- Drives the hollow input shaft of a robot's elbow reducer.
- Datum: the shaft's end face, z = 0, positive away from the reducer.
- Shaft: 99.96 mm outside, eight M6 threads 14 mm deep on a 77 mm circle. A 50 mm cable tube, which doesn't turn with the shaft, passes through its centre.
- Mating pinion: 29 teeth, module 1.25, 20°, 100.625 mm from the shaft's axis, teeth from z = -2 to 18.
- Ratio wanted: about 4.5 to 1.
- Fixed metal: the reducer's back at z = -6, the housing wall at z = 20.
- Torque 36 N m continuous, about 70 N m peak, both ways. 1,200 rpm in oil.
- Play at the teeth up to 0.1 mm is allowed; a 41 to 1 reducer follows.
- 1,500 a year.

The centre distance fixes the count: 2 x 100.625 / 1.25 - 29 = 132 teeth, a ratio of 4.55. At 10 m/s and reversing load I choose 16MnCr5, turned, hobbed and case-hardened, with flanks ground for quiet running. Teeth are thinned by 0.05 mm, half of the allowed play.

The face is 18 mm wide, from z = -3 to 15, which leaves 3 mm to the reducer and 5 mm to the wall. The pinion covers 17 mm of it. Peak tooth force is 70 N m / 82.5 mm = 850 N.

A 100 mm recess, 3 mm deep, centres the wheel on the shaft. Inside it the web is 8 mm thick, and outside it 11 mm. Eight M6 screws clamp it; at peak each must hold only about 230 N by friction. The web is dished, so the screw heads end 1 mm below the rim. A 54 mm bore clears the cable tube by 2 mm all round.

The part in FreeCAD (millimetres):

```python
"""Elbow wheel. Here z = 0 is its face toward the reducer, which is z = -3 in the brief; the shaft's end face lies at z = 3."""

import math
import FreeCAD as App
import Part
from FreeCAD import Vector

LEAD_IN = 0.5
CLEAR = {6: 6.6}


def polar(radius, angle, level=0):
    return Vector(radius * math.cos(math.radians(angle)), radius * math.sin(math.radians(angle)), level)


def ring(circle, count, level=0):
    return [polar(circle / 2, 360 * k / count, level) for k in range(count)]


shaft, tube = 100, 50
module, teeth, width, thinned = 1.25, 132, 18, 0.05


def turned(profile):
    """A body of revolution from corners (diameter, level)."""
    points = [Vector(d / 2, 0, z) for d, z in profile]
    section = Part.Face(Part.makePolygon(points + points[:1]))
    return section.revolve(Vector(0, 0, 0), Vector(0, 0, 1), 360)


GEAR_WEB, WHEEL_RECESS = 11, 3


def gear_sketch(module, teeth, thinned):
    """Involute teeth of 20 degrees, the first on +x."""
    pitch = module * teeth / 2
    base, tip, root = pitch * math.cos(math.radians(20)), pitch + module, pitch - 1.25 * module

    def involute(r):
        a = math.acos(base / r)
        return math.tan(a) - a

    def half(r):
        return math.degrees((math.pi * module / 2 - thinned) / 2 / pitch + involute(pitch) - involute(r))

    def at(r, hand, tooth):
        return polar(r, 360 * tooth / teeth + hand * half(r))

    middle, edges = (root + tip) / 2, []
    for k in range(teeth):
        edges += [
            Part.Arc(at(root, -1, k), at(middle, -1, k), at(tip, -1, k)).toShape(),
            Part.LineSegment(at(tip, -1, k), at(tip, 1, k)).toShape(),
            Part.Arc(at(tip, 1, k), at(middle, 1, k), at(root, 1, k)).toShape(),
            Part.LineSegment(at(root, 1, k), at(root, -1, k + 1)).toShape(),
        ]
    return Part.Face(Part.Wire(edges))


tip, dish = module * (teeth + 2), round(module * (teeth - 9))
wheel_blank = turned([
    (tube + 4, WHEEL_RECESS),
    (shaft, WHEEL_RECESS),
    (shaft, LEAD_IN),
    (shaft + 2 * LEAD_IN, 0),
    (tip + 2, 0),
    (tip + 2, width),
    (dish, width),
    (dish, GEAR_WEB + 2),
    (dish - 4, GEAR_WEB),
    (tube + 4, GEAR_WEB),
])
wheel = wheel_blank.common(gear_sketch(module, teeth, thinned).extrude(Vector(0, 0, width)))

wheel_screws = ring(round((shaft + tube + 4) / 2), 8)
holes = [Part.makeCylinder(CLEAR[6] / 2, width, spot) for spot in wheel_screws]

result = wheel.cut(holes)
Part.show(result)
```
